- Job: joins two side frames at the rear of a laboratory water bath's stand, carries the rear edges of vessel plate and bath, and ties the frames to a column.
- Datum: middle of the rail's underside; x along it, z up.
- Side frames: 20 mm thick, centred at x = ±310. Each has a step 20 mm deep and 22 mm high, with an upright M6 thread in its middle.
- The vessel plate lies on top at z = 22, level with the frames. Two knobs with M5 studs reach 10 mm below that, at x = ±296, mid-depth.
- Column: touches the rear face, with M5 threads at x = ±27.5, z = 11.
- Three bath rests, 80 x 22 x 12 mm, lie flat on the front face at x = 0 and ±215. Each has M5 screws 14 mm either side of its middle, at z = 9, reaching 8 mm in.
- Load: 210 N, spread along it.
- Warm, damp air and splashes. 300 a year.

The frames' steps fix the section at 20 x 22 mm, and a plain bar 640 mm long fills them. I saw it from 6061-T6 flat bar, drill and tap it in a jig, and powder coat it against the damp.

Carried at its ends only, the bar would sag about 0.5 mm under 210 N. The two screws into the column hold its middle as well.

All through screws are countersunk. At the ends, M6 heads must lie below the plate. At x = ±27.5 the M5 heads lie behind the middle rest, which spans ±40 mm, so they must be flush too. The knob threads are 14 mm deep for studs that enter 10 mm. The six rest threads are 11 mm deep for screws that enter 8 mm, and stop short of the column's face. Between each knob thread and the countersink beside it, 4.8 mm of metal remains.

The model, in build123d:

```python
"""Rear rail."""

import math
from build123d import *

FRAME_W = 640
FRAME_TOP = 245
FRAME_T = 20
SIDE_X = (FRAME_W - FRAME_T) / 2
RAIL_W, RAIL_H = 20, 22
RAIL_Z = FRAME_TOP - RAIL_H
BATH_RAIL_SCREWS_X, BATH_RAIL_SCREW_Z = (-220, 0, 220), 232
RESTS_X = (-215, 0, 215)
REST_SCREWS_X = (-14, 14)
KNOB_X = 296
PLATE_SHIFT = 3  # this and the next two sizes serve only the stand's front rail, which shares rail_holes
SHIFT_HOLE = 5 + 2 * PLATE_SHIFT
PLATE_DOWEL_X = 249
COLUMN_PORTS = [(-27.5, -27), (27.5, -27), (-22, 32), (22, 32)]
COARSE = {3: 0.5, 4: 0.7, 5: 0.8, 6: 1, 8: 1.25, 10: 1.5}
CLEAR = {3: 3.4, 4: 4.5, 5: 5.5, 6: 6.6, 8: 9}
LOW = (Align.CENTER, Align.CENTER, Align.MIN)
UP = (0, 0, 1)
DOWN = (0, 0, -1)
FORE = (0, -1, 0)


def facing(point, way=UP):
    """A place at point whose z points this way."""
    return Location(Plane(origin=point, z_dir=way))


def tan(degrees):
    return math.tan(math.radians(degrees))


def plain(at, along, d, depth, **more):
    """A drilled hole: its mouth, its direction, and the depth of its full diameter."""
    return {"at": tuple(at), "along": tuple(along), "d": d, "depth": depth, **more}


def sunk(at, along, m, depth):
    """A clearance hole with a countersink for ISO 10642."""
    return plain(at, along, CLEAR[m], depth, countersink=round(2.24 * m, 2))


def tapped(at, along, m, depth):
    """A coarse thread of that depth, drilled three pitches deeper."""
    return plain(at, along, round(m - COARSE[m] + 0.01, 1), depth + 3 * COARSE[m], tap=m, tap_depth=depth)


def drill(holes):
    """Cuts these holes in the part that is being built."""
    tools = []
    for h in holes:
        r, depth = h.get("ream", h["d"]) / 2, h["depth"]
        points = [(r, depth), (0, depth + r / tan(59))]
        if "tap" in h:
            points = [(h["tap"] / 2, 0), (h["tap"] / 2, h["tap_depth"]), (r, h["tap_depth"])] + points
        elif "countersink" in h:
            points = [(h["countersink"] / 2, 0), (r, h["countersink"] / 2 - r)] + points
        else:
            points = [(r, 0)] + points
        outline = Wire.make_polygon([(x, 0, z) for x, z in [(0, -0.5), (points[0][0], -0.5), *points]])
        tools.append(facing(h["at"], h["along"]) * Solid.revolve(Face(outline), 360, Axis.Z))
    for tool in tools:
        add(tool, mode=Mode.SUBTRACT)


def rail_holes(rear):
    """The rail's outer face, here the rear one, looks to -y; z = 0 is its underside. With rear false, these are the front rail's holes."""
    holes = [sunk((s * SIDE_X, 0, RAIL_H), DOWN, 6, RAIL_H) for s in (-1, 1)] + [tapped((s * KNOB_X, 0, RAIL_H), DOWN, 5, 14) for s in (-1, 1)]
    holes += [tapped((x, RAIL_W / 2, BATH_RAIL_SCREW_Z - RAIL_Z), FORE, 5, 11) for x in ([x + u for x in RESTS_X for u in REST_SCREWS_X] if rear else BATH_RAIL_SCREWS_X)]
    holes += [plain((s * PLATE_DOWEL_X, 0, RAIL_H), DOWN, SHIFT_HOLE, RAIL_H + 1) for s in (-1, 1) if not rear]
    return holes + [sunk((x, RAIL_W / 2, RAIL_H / 2), FORE, 5, RAIL_W) for x, _ in COLUMN_PORTS[:2] if rear]


rear = True

with BuildPart() as bar:
    Box(FRAME_W, RAIL_W, RAIL_H, align=LOW)
    drill(rail_holes(rear))

result = bar.part
```
